- Squeezes a gearbox's slotted input hub onto the motor's shaft, so that friction carries the torque: 3.8 N m steady, 6.1 N m peak.
- Hub: four steel jaws, 11.99 mm outside. Inside them are a slit bush and a 6.35 mm shaft.
- Datum: the hub's shoulder. A wire ring on the jaws leaves 11.1 mm of length from there.
- The room around it is 38 mm across and turns out of reach once the motor is on. A 5 mm hole in its wall lets one hex key in, square to the axis, 5.5 mm from the shoulder and 9.3 mm off centre.
- Fitters open and close it many times.
- It turns at 1,200 rpm and should run smoothly.
- 2,000 a year.

One key hole means one screw, so the ring is slit once, 1 mm wide, and drawn shut by an M4 across the slit. The screw sits where the key comes in, 9.3 mm off centre at half the width. That leaves 1.05 mm between its clearance hole and the bore. The far side is tapped, and an 8 mm counterbore seats the head.

The screw is tightened hard and often, so the threads are in 42CrMo4. The ring is turned to 27 mm outside, 12 mm bore and 11 mm width, which fills the space on the hub. It is slit last, so the bore is finished while still round. Two 4 mm holes on the far side balance the slit and the screw.

I estimate slip at 9.3 N m at mean sizes, but 4.5 with every fit at its loose limit. That is short of the peak, so the grip has to be proved by test.

CAD program (build123d, mm):

```python
"""Clamp ring."""

import math
from build123d import *

SMALL_LEAD = 0.3
SLIT = 1  # slitting saw
SCREW_D = 4
SCREW_CLEAR_D = 4.5
CLAMP_SEAT_D = 12
CLAMP_D, CLAMP_W, CLAMP_SCREW_AT, CLAMP_HEAD_SEAT, CLAMP_SPOT_D = 27, 11, 9.3, 4.5, 8
BALANCE_D, BALANCE_AT, BALANCE_ANGLES = 4, 9.75, (31, 109)
ON_BASE = (Align.CENTER, Align.CENTER, Align.MIN)
UNDER_TOP = (Align.CENTER, Align.CENTER, Align.MAX)


def polar(radius, angle):
    return radius * math.cos(math.radians(angle)), radius * math.sin(math.radians(angle))


def half_section(*corners):
    """The sketch of a turned piece, from corners given as (diameter, z)."""
    with BuildSketch(Plane.XZ) as section:
        with BuildLine():
            Polyline([(d / 2, z) for d, z in corners], close=True)
        make_face()
    return section.sketch


with BuildPart() as ring:
    revolve(half_section((CLAMP_SEAT_D, 0), (CLAMP_D, 0), (CLAMP_D, CLAMP_W), (CLAMP_SEAT_D, CLAMP_W)), Axis.Z)
    chamfer(ring.edges().filter_by(GeomType.CIRCLE), SMALL_LEAD)
    Box(SLIT, CLAMP_D, CLAMP_W, align=(Align.CENTER, Align.MAX, Align.MIN), mode=Mode.SUBTRACT)
    with Locations(Pos(0, -CLAMP_SCREW_AT, CLAMP_W / 2) * Rot(0, -90, 0)):
        Cylinder(SCREW_D / 2, CLAMP_D, align=UNDER_TOP, mode=Mode.SUBTRACT)  # M4 beyond the slit
        Cylinder(SCREW_CLEAR_D / 2, CLAMP_D, align=ON_BASE, mode=Mode.SUBTRACT)
        with Locations((0, 0, CLAMP_HEAD_SEAT)):
            Cylinder(CLAMP_SPOT_D / 2, CLAMP_D, align=ON_BASE, mode=Mode.SUBTRACT)
    with Locations(*[(*polar(BALANCE_AT, a), CLAMP_W) for a in BALANCE_ANGLES]):  # balance the slit and the screw
        Hole(BALANCE_D / 2)

result = ring.part
```
